Someone inside a bathroom locks the door by turning this button a quarter turn with wet fingers. Positions are measured from the lever's front face, positive toward the door.

- The lever has a 14.6 mm hole, 3 mm deep, then an 18.2 mm bore. A steel sleeve starts at 5.3 mm, with a 15 mm bore.
- The button turns a steel strip, 4 mm wide and 1.5 mm thick, that comes along the axis from the door. Its tip is at 12 mm in a 35 mm door and at 22 mm in a 45 mm door.
- It is pushed onto the strip blind, before the lever goes on. The tip may stand up to 3 mm to one side.
- The lever then has to keep it in.
- It may stand out up to 15 mm.
- Matte black; 100,000 a year.

The strip's reach varies by 10 mm with the door, so the button needs a long slot, open toward the door. It ends at 10 mm, 2 mm beyond the tip in a thin door, and its parallel part begins at 28 mm, which still holds 6 mm of strip in a thick one. It is 1.6 mm wide at the bottom and nearly 2 mm at the mouth, by draft.

Ahead of it a funnel opens at 30 degrees a side to about 8.9 mm, so a tip 3 mm off centre still finds its way. The stem is a 4.8 mm flat that fits the sleeve's bore.

Zinc die casting forms all this in one pull along the axis, parted behind the collar, with black powder on the visible end. The collar, 17.6 mm across and 2 mm thick, is trapped between lever and sleeve. For the fingers there is a wing, 13 mm wide, 4 mm thick and 9 mm high, with 1 mm rounded edges.

CAD program (FreeCAD, mm):

```python
"""Turn button. z runs toward the door, and the lever's front face is at z = -41."""

from math import radians, tan

import FreeCAD as App
import Part
from FreeCAD import Vector

play = 0.1
least_draft = 0.6
root_r = 0.4
reach = 41
button_d = 14
button_t = 3
collar_d = 17.6
collar_t = 2
wing_t, wing_h, fork_t, fork_z, fork_slot, funnel = 4, 9, 4.8, -13, 18, 6  # turn button
driver_t = 1.5
cam_d = 14.7
collar_z = -reach + button_t


def lean(length, angle=least_draft):
    """How far a drafted wall moves over a length."""
    return length * tan(radians(angle))


def polygon_face(*points):
    """A flat face from its corners."""
    corners = [Vector(*p) for p in points]
    return Part.Face(Part.makePolygon(corners + corners[:1]))


def turned(*profile):
    """A body of revolution about z, from (radius, z) points."""
    face = polygon_face(*[(0, radius, z) for radius, z in profile])
    return face.revolve(Vector(0, 0, 0), Vector(0, 0, 1), 360)


def fillet_lowest_face(shape, radius):
    """Round all edges of the lowest face."""
    lowest = min(shape.Faces, key=lambda f: f.CenterOfMass.z)
    return shape.makeFillet(radius, lowest.Edges)


def button_blank(end, thickness):
    """A head, a collar that lies between lever and sleeve, and a flat stem in the sleeve's bore."""
    root, r = collar_z + collar_t, collar_d / 2
    side = r + 1
    stem_y = thickness / 2
    end_y = stem_y - lean(end - root)
    blank = polygon_face(
        (-side, -side, -reach),
        (-side, side, -reach),
        (-side, side, root),
        (-side, stem_y, root),
        (-side, end_y, end),
        (-side, -end_y, end),
        (-side, -stem_y, root),
        (-side, -side, root),
    ).extrude(Vector(2 * side, 0, 0))
    root_edges = [
        e for e in blank.Edges
        if abs(e.CenterOfMass.z - root) < 1e-5
        and abs(abs(e.CenterOfMass.y) - stem_y) < 1e-5
    ]
    outline = turned(
        (0, -reach),
        (button_d / 2 - lean(button_t), -reach),
        (button_d / 2, collar_z),
        (r - lean(collar_t), collar_z),
        (r, root),
        (cam_d / 2, root),
        (cam_d / 2 - lean(end - root), end),
        (0, end),
    )
    blank = blank.makeFillet(root_r, root_edges).common(outline).removeSplitter()
    return fillet_lowest_face(blank, 0.3)


# wing: a drafted bar with round ends
wing_x = (button_d - 1 - wing_t) / 2
wing_y = wing_t / 2
tip_y = wing_y - lean(wing_h, 3)
tip_z = -reach - wing_h
bar = polygon_face(
    (-wing_x, -wing_y, -reach),
    (-wing_x, wing_y, -reach),
    (-wing_x, tip_y, tip_z),
    (-wing_x, -tip_y, tip_z),
).extrude(Vector(2 * wing_x, 0, 0))
round_end = polygon_face(
    (wing_x, 0, -reach),
    (wing_x, wing_y, -reach),
    (wing_x, tip_y, tip_z),
    (wing_x, 0, tip_z),
).revolve(Vector(wing_x, 0, 0), Vector(0, 0, -1), 180)
other_end = round_end.rotated(Vector(0, 0, 0), Vector(0, 0, 1), 180)
wing = bar.multiFuse([round_end, other_end]).removeSplitter()

floor = (driver_t + play) / 2
throat = floor + lean(fork_slot)
mouth = throat + lean(funnel, 30)

# slot for the driver, with a funnel that finds its tip
slot = polygon_face(
    (-floor, -fork_t, fork_z - fork_slot),
    (floor, -fork_t, fork_z - fork_slot),
    (throat, -fork_t, fork_z),
    (mouth, -fork_t, fork_z + funnel),
    (-mouth, -fork_t, fork_z + funnel),
    (-throat, -fork_t, fork_z),
).extrude(Vector(0, 2 * fork_t, 0))

button = button_blank(fork_z + funnel, fork_t).fuse(wing).removeSplitter()
result = fillet_lowest_face(button, 1).cut(slot).removeSplitter()
Part.show(result)
```
